Under each rounded corner of a track frame, one beam runs diagonally between the two side beams and carries a curved rail whose centre line has a radius of 399.5 mm. Measured from the corner's axis, its outer face is 424.5 mm away and meets the side beams' outer faces 175.8 mm either side of its middle; these beams are 60 mm square and mitred at 22.5°. A 20 mm plate lies on top and an 8 mm plate below, each held by M8 screws 394.5 mm from the axis and 45 mm either side of the middle. A passing carriage loads it with 550 N down and 350 N outward, indoors, and 80 beams are needed a year.

The frame's plates lie flat across four beams, so this one has to be 60 mm high too. The simplest answer is a 60 x 60 extruded 6063 profile, sawn at 22.5° at both ends: 351.7 mm long outside and 302 mm inside. Nothing is drilled or tapped.

A slot in each face, 8.2 mm wide through a 4.5 mm lip and 20 mm wide behind it, takes M8 slot nuts. The screws at ±45 mm fall on the slot's line, and the nuts slide to suit the plates' holes.

The width suits the curve. The rail's centre is 399.5 mm from the axis at the beam's middle and, measured square to the beam, 369 mm at its ends. The beam covers 364.5 to 424.5 mm, so the rail's centre line never leaves it.

The mitred ends only butt. The plates above and below tie the joint.

CAD program (build123d, mm):

```python
"""Corner beam. Origin in its middle, x along it, its long outer face toward -y; the corner's axis runs along z at y = 394.5."""

import math
from build123d import *

RAIL_R = 399.5  # centre line of the corners
BEAM, BEAM_CORNER, BEAM_WALL = 60, 4, 3
SLOT_W, SLOT_LIP, SLOT_INNER, SLOT_SIDE, SLOT_DEPTH, SLOT_FLOOR = 8.2, 4.5, 20, 8, 13, 10  # slot 8 for standard slot nuts
BEAM_CORE, BEAM_VOID, BEAM_VOID_CUT = 27, 14, 8  # voids
MITRE = 22.5
RAIL_BASE = 50
FRAME_R = RAIL_R + RAIL_BASE / 2  # outer faces, from the corner's axis
FLAT = FRAME_R * math.tan(math.radians(MITRE))  # half of a corner beam


def mirrored(half):
    return [*half, *[(-x, y) for x, y in reversed(half)]]


def beam_section():
    half, void = BEAM / 2, BEAM / 2 - BEAM_WALL
    with BuildSketch() as section:
        RectangleRounded(BEAM, BEAM, BEAM_CORNER)
        RectangleRounded(BEAM_CORE, BEAM_CORE, BEAM_WALL, mode=Mode.SUBTRACT)
        with PolarLocations(0, 4):
            Polygon(*mirrored([(SLOT_FLOOR / 2, half - SLOT_DEPTH), (SLOT_INNER / 2, half - SLOT_SIDE), (SLOT_INNER / 2, half - SLOT_LIP), (SLOT_W / 2, half - SLOT_LIP), (SLOT_W / 2, half + 1)]), align=None, mode=Mode.SUBTRACT)
            near = void - BEAM_VOID
            Polygon((near + BEAM_VOID_CUT, near), (void, near), (void, void - 1), (void - 1, void), (near, void), (near, near + BEAM_VOID_CUT), align=None, mode=Mode.SUBTRACT)
    return section.sketch


length = 2 * FLAT
mitre = MITRE

short = length / 2 - BEAM * math.tan(math.radians(mitre))
with BuildPart() as part:
    extrude(Plane.YZ * beam_section(), amount=length / 2, both=True)
    if mitre:
        for s in (-1, 1):
            split(bisect_by=Plane((s * short, BEAM / 2, 0), z_dir=(-s * math.cos(math.radians(mitre)), -math.sin(math.radians(mitre)), 0)))

result = part.part
```
